- Closes the top of a sheet-steel equipment box on a workshop cart, against dust and knocks.
- The box is 280 wide and 310 long outside. Its end walls reach 218 above its underside, its side walls 217.
- Each side wall has two M4 threads, 208 above the underside: one at mid-length, one 114 behind it.
- The box's outside is powder coated.
- Taken off now and then for service, straight up, with a screwdriver.
- Small batches; no special tooling.

One sheet with two folds is enough here. The top rests on the end walls, which stand 1 mm higher than the sides, so it seats on two edges and does not rock on four. The flanges hang outside the side walls, where they shed dust and bring the screws within reach.

I use 2 mm DC01, stiff enough over a 280 span to take knocks. The inside width is 280.8, 0.4 of play on each side; two powder coats of 0.07 leave about a quarter of a millimetre, so the lid still drops on by hand.

The flanges are 20 deep. The 4.5 mm holes sit 12 below the top, which puts the screw heads on flat metal, clear of the bend, with about 4 left to the edge. The length is 310, flush with the box, and the ends need no flange. The blank is cut with its holes by laser, folded twice and powder coated.

The part in build123d (millimetres):

```python
"""Vacuum box lid. z = 0 is its top face, 220 above the box's underside; y runs forward from mid-length."""

import math
from collections import namedtuple
from build123d import *

Bore = namedtuple("Bore", "at along d depth kind", defaults=["drill"])  # kind: drill, ream, sink or tap
RIGHT = (1, 0, 0)
FRONT = (0, 1, 0)
UP = (0, 0, 1)
SIDES = (-1, 1)
ON_FLOOR = (Align.CENTER, Align.CENTER, Align.MIN)
CLEAR = {2: 2.4, 3: 3.4, 4: 4.5, 5: 5.5, 6: 6.6, 8: 9, 10: 11, 12: 13}
RIVET_HEAD = 12
VAC_W = 280
VAC_L = 310
VAC_T = 2
LID_PLAY, LID_FLANGE, LID_SCREW_DOWN, LID_SCREWS_Y = 0.4, 20, 12, (-114, 0)


def spot(point, way=UP, across=None):
    """A place whose z points that way."""
    return Plane(point, x_dir=across or (FRONT if way[0] else RIGHT), z_dir=way).location


def drill(bores):
    for hole in bores:
        with Locations(spot(hole.at, hole.along)):
            Cylinder(hole.d / 2, hole.depth, align=ON_FLOOR, mode=Mode.SUBTRACT)
            if hole.kind == "sink":
                Cone(RIVET_HEAD / 2, hole.d / 2, (RIVET_HEAD - hole.d) / 2, align=ON_FLOOR, mode=Mode.SUBTRACT)


def folded_section(corners, t):
    """A sheet of thickness t seen along y, by the corners of its middle line; each bend has t for its inner radius."""
    with BuildSketch(Plane.XZ) as section:
        with BuildLine():
            FilletPolyline(*corners, radius=1.5 * t)
            offset(amount=t / 2, side=Side.BOTH, kind=Kind.ARC)
        make_face()
        for end, before in ((corners[0], corners[1]), (corners[-1], corners[-2])):
            with Locations(Location(end, math.degrees(math.atan2(end[1] - before[1], end[0] - before[0])))):
                Rectangle(t, 2 * t, align=(Align.MIN, Align.CENTER), mode=Mode.SUBTRACT)
    return section.sketch


LID_W, LID_L = VAC_W + 2 * (VAC_T + LID_PLAY), VAC_L
LID_CUT = [Bore((s * LID_W / 2, y, -LID_SCREW_DOWN), (-s, 0, 0), CLEAR[4], VAC_T) for s in SIDES for y in LID_SCREWS_Y]
LID_SIDE = (LID_W - VAC_T) / 2
LID_FOLD = [(-LID_SIDE, -LID_FLANGE), (-LID_SIDE, -VAC_T / 2), (LID_SIDE, -VAC_T / 2), (LID_SIDE, -LID_FLANGE)]

with BuildPart() as piece:
    extrude(folded_section(LID_FOLD, VAC_T), amount=LID_L / 2, both=True)
    drill(LID_CUT)

result = piece.part
```
